The wrist of a robot swings between two cheeks. A reducer carries it on one side; on the other it needs a hollow pivot, which is this part.

Measure inward from the cheek's outer face. The cheek has a 64 mm bore, 11 mm long, and four M5 threads on a 76 mm circle. A 4 mm gauge hole stands 48 mm from the axis and must stay free. The wrist begins at 20 mm. In it is pressed a ball bearing, 40 mm bore and 12 mm wide, from 20 to 32 mm.

The reducer already fixes the wrist sideways, so the pivot must not do so again. The last motor's leads pass through the pivot, and a 22 mm plug has to be threaded through at assembly.

Count on 1.6 kN across the bearing. The place is covered and dry. Yearly need: 400.

The cable way decides this pivot more than the load does. A 32 mm bore passes the 22 mm plug with room to tilt, and leaves a 4 mm wall inside the 40 mm bearing. Even with the load at the bearing's far end, 1.6 kN × 12.5 mm makes 20 N m and about 5 MPa there.

A wall that thin should be steel, so it is turned from C45. Bearing seat, pilot and flange face are cut in one chucking, which keeps the wrist's two supports in line.

The seat is 39.99 mm across, so the bearing slides on it. The shoulder stops at 19.5 mm, half a millimetre short of the ring; the reducer alone then sets the wrist's place.

Between seat and cheek the neck is 46 mm thick. A pilot of 63.95 mm, 8 mm long, centres the part in the cheek. The flange is 88 mm across and 5 mm thick, and its edge ends 2 mm short of the gauge hole. The surface is blackened.

CAD program (build123d, mm):

```python
"""Wrist journal. The cheek's outer face is z = 0, and inward is -z.

POCKET_Y (cheek's outer face, given without its minus sign) and WRIST_NEAR (where the wrist begins) count from the middle between the cheeks.
"""

import math
from collections import namedtuple
from build123d import *

DRAFT = 1.5  # degrees on sand castings
STOCK = 3  # on cast faces that are machined
LEAD = 0.5  # lead-in chamfer of seats and spigots
PLAY = 0.05
FLOAT = 0.5  # end play of a bearing or pin that must not locate its link a second time
PITCH = {3: 0.5, 4: 0.7, 5: 0.8, 6: 1, 8: 1.25, 10: 1.5, 12: 1.75, 16: 1.5}  # M16 is the fine thread of cable glands
TAP_DRILL = {3: 2.5, 4: 3.3, 5: 4.2, 6: 5, 8: 6.8, 10: 8.5, 12: 10.2, 16: 14.5}
CLEAR = {3: 3.4, 4: 4.5, 5: 5.5, 6: 6.6, 8: 9, 10: 11, 12: 13, 16: 18}
POCKET_Y = 64
WRIST_NEAR = -44
WRIST_BEARING = (40, 62, 12)  # 6908
JOURNAL_D, JOURNAL_NECK, JOURNAL_BORE, JOURNAL_FLANGE_D, JOURNAL_FLANGE, JOURNAL_PCD = 64, 46, 32, 88, 5, 76
WAYS = {"+X": (1, 0, 0), "-X": (-1, 0, 0), "+Y": (0, 1, 0), "-Y": (0, -1, 0), "+Z": (0, 0, 1), "-Z": (0, 0, -1)}
Pad = namedtuple("Pad", "face corners cored", defaults=(0,))  # the stock above the face, within an outline
Seat = namedtuple("Seat", "face d depth cored fit", defaults=(0, True))  # a round recess; a fit has a lead-in
Slot = namedtuple("Slot", "face corners depth")  # a blind slot with a lead-in
Groove = namedtuple("Groove", "face d depth width bore")  # an undercut in a bore, its floor at depth
Holes = namedtuple("Holes", "face spots d depth kind head sink", defaults=("plain", 0, 0))  # plain, blind, reamed, reamed blind, tapped or tapped through


def face(way, x=0, y=0, z=0):
    """A plane through a point that looks along an axis. Its x is the piece's x, or points down if it looks along x."""
    return Plane((x, y, z), x_dir=(0, 0, -1) if "X" in way else (1, 0, 0), z_dir=WAYS[way])


def ring(pcd, count, start=0):
    return [(pcd / 2 * math.cos(a), pcd / 2 * math.sin(a)) for a in (math.radians(start + 360 * k / count) for k in range(count))]


def disc(d):
    return [(0, 0, d / 2)]


def runs(corners, inset=0):
    """An outline lies like a belt round circles (x, y, r), anticlockwise; a negative r is an inside corner. Gives its straight runs."""
    circles, out = [(x, y, r - inset) for x, y, r in corners], []
    for (xa, ya, ra), (xb, yb, rb) in zip(circles, circles[1:] + circles[:1]):
        turn = math.atan2(yb - ya, xb - xa) - math.acos((ra - rb) / math.hypot(xb - xa, yb - ya))
        out.append(((xa + ra * math.cos(turn), ya + ra * math.sin(turn)), (xb + rb * math.cos(turn), yb + rb * math.sin(turn))))
    return out


def outline(corners, inset=0, at=Plane.XY):
    if len(corners) == 1:
        x, y, r = corners[0]
        return at * Wire([Edge.make_circle(r - inset, Plane((x, y, 0)))])
    lines, edges = runs(corners, inset), []
    for (a, b), (c, _) in zip(lines, lines[1:] + lines[:1]):
        edges += [Edge.make_line(a, b), Edge.make_tangent_arc(b, Vector(b) - Vector(a), c)]
    return at * Wire(edges)


def slab(corners, low, high, mid=None, edge=(0, 0), inset=0, draft=DRAFT, at=Plane.XY):
    """An outline drawn from low to high, widest at mid and drafted from there, with its lower and upper rim rounded."""
    if mid is None:
        solid = Solid.extrude(Face(outline(corners, inset, at.offset(low))), at.z_dir * (high - low))
    else:
        solid = Solid.make_loft([outline(corners, inset + abs(h - mid) * math.tan(math.radians(draft)), at.offset(h)) for h in sorted({low, mid, high})], True)
    for radius, end in zip(edge, (0, -1)):
        if radius:
            solid = solid.fillet(radius, solid.edges().group_by(Axis(at.origin, at.z_dir))[end])
    return solid


def spun(profile, at=Plane.XY):
    """A profile of (radius, z) turned about z."""
    return at * Solid.revolve(Face(Wire.make_polygon([(r, 0, z) for r, z in profile])), 360, Axis.Z)


def pilot_depth(holes):
    """A blind thread is drilled three pitches deeper."""
    return holes.depth + 3 * PITCH[holes.d] * (holes.kind == "tapped")


def cutter(cut):
    """The room that one machined feature takes out."""
    if isinstance(cut, Pad):
        return [slab(cut.corners, 0, 2 * STOCK, at=cut.face)]
    if isinstance(cut, Slot):
        mouth = Solid.extrude_taper(Face(outline(cut.corners, -LEAD, cut.face)), cut.face.z_dir * -LEAD, 45)
        return [slab(cut.corners, -cut.depth, -LEAD, at=cut.face).fuse(mouth)]
    r = cut.d / 2
    if isinstance(cut, Groove):
        return [slab(disc(cut.d), -cut.depth, cut.width - cut.depth, at=cut.face)]
    if isinstance(cut, Seat):
        mouth = [(r, -LEAD), (r + LEAD, 0)] if cut.fit else []
        return [spun([(0, -cut.depth), (r, -cut.depth), *mouth, (r + LEAD * cut.fit, STOCK), (0, STOCK)], cut.face)]
    profile = [(0, -cut.depth - 0.3 * cut.d * (cut.kind == "blind"))]
    if cut.kind == "tapped":
        profile = [(0, -pilot_depth(cut)), (TAP_DRILL[cut.d] / 2, -pilot_depth(cut)), (TAP_DRILL[cut.d] / 2, -cut.depth)]
    top = [(r, -cut.sink), (cut.head / 2, -cut.sink), (cut.head / 2, 0.1)] if cut.head else [(r, 0.1)]
    hole = spun([*profile, (r, -cut.depth), *top, (0, 0.1)])
    return [hole.moved(cut.face.location * Pos(x, y)) for x, y in cut.spots]


def machine(cuts):
    """Takes the machined features out of the piece that is being built, one after the other."""
    for cut in cuts.values():
        add(cutter(cut), mode=Mode.SUBTRACT)


def steps(*stages):
    """A turned outline from stages (diameter, from z, to z), with a lead-in on every outside corner."""
    points = []
    for k, (d, z0, z1) in enumerate(stages):
        before, after = (stages[i][0] if 0 <= i < len(stages) else 0 for i in (k - 1, k + 1))
        points += [(d / 2 - LEAD, z0), (d / 2, z0 + LEAD)] if d > before else [(d / 2, z0)]
        points += [(d / 2, z1 - LEAD), (d / 2 - LEAD, z1)] if d > after else [(d / 2, z1)]
    return points


def bores(*stages):
    """The same for a stepped bore."""
    return [(-r, z) for r, z in steps((-1000, 0, 0), *((-d, z0, z1) for d, z0, z1 in stages), (-1000, 0, 0))[2:-2]]


Turned = namedtuple("Turned", "outside inside cuts", defaults=((), {}))  # outlines along z, and what is drilled afterwards
JOURNAL_SHOULDER = FLOAT - POCKET_Y - WRIST_NEAR
JOURNAL = Turned(steps((WRIST_BEARING[0] - 0.01, JOURNAL_SHOULDER - WRIST_BEARING[2], JOURNAL_SHOULDER), (JOURNAL_NECK, JOURNAL_SHOULDER, -8), (JOURNAL_D - PLAY, -8, 0), (JOURNAL_FLANGE_D, 0, JOURNAL_FLANGE)),
                 bores((JOURNAL_BORE, JOURNAL_SHOULDER - WRIST_BEARING[2], JOURNAL_FLANGE)),
                 {"screws": Holes(face("+Z", z=JOURNAL_FLANGE), ring(JOURNAL_PCD, 4, 45), CLEAR[5], JOURNAL_FLANGE + 1)})
piece = JOURNAL

inside = piece.inside or [(0, piece.outside[0][1]), (0, piece.outside[-1][1])]
with BuildPart() as part:
    with BuildSketch(Plane.XZ):
        with BuildLine():
            Polyline(*piece.outside, *inside[::-1], close=True)
        make_face()
    revolve(axis=Axis.Z)
    machine(piece.cuts)

result = part.part
```
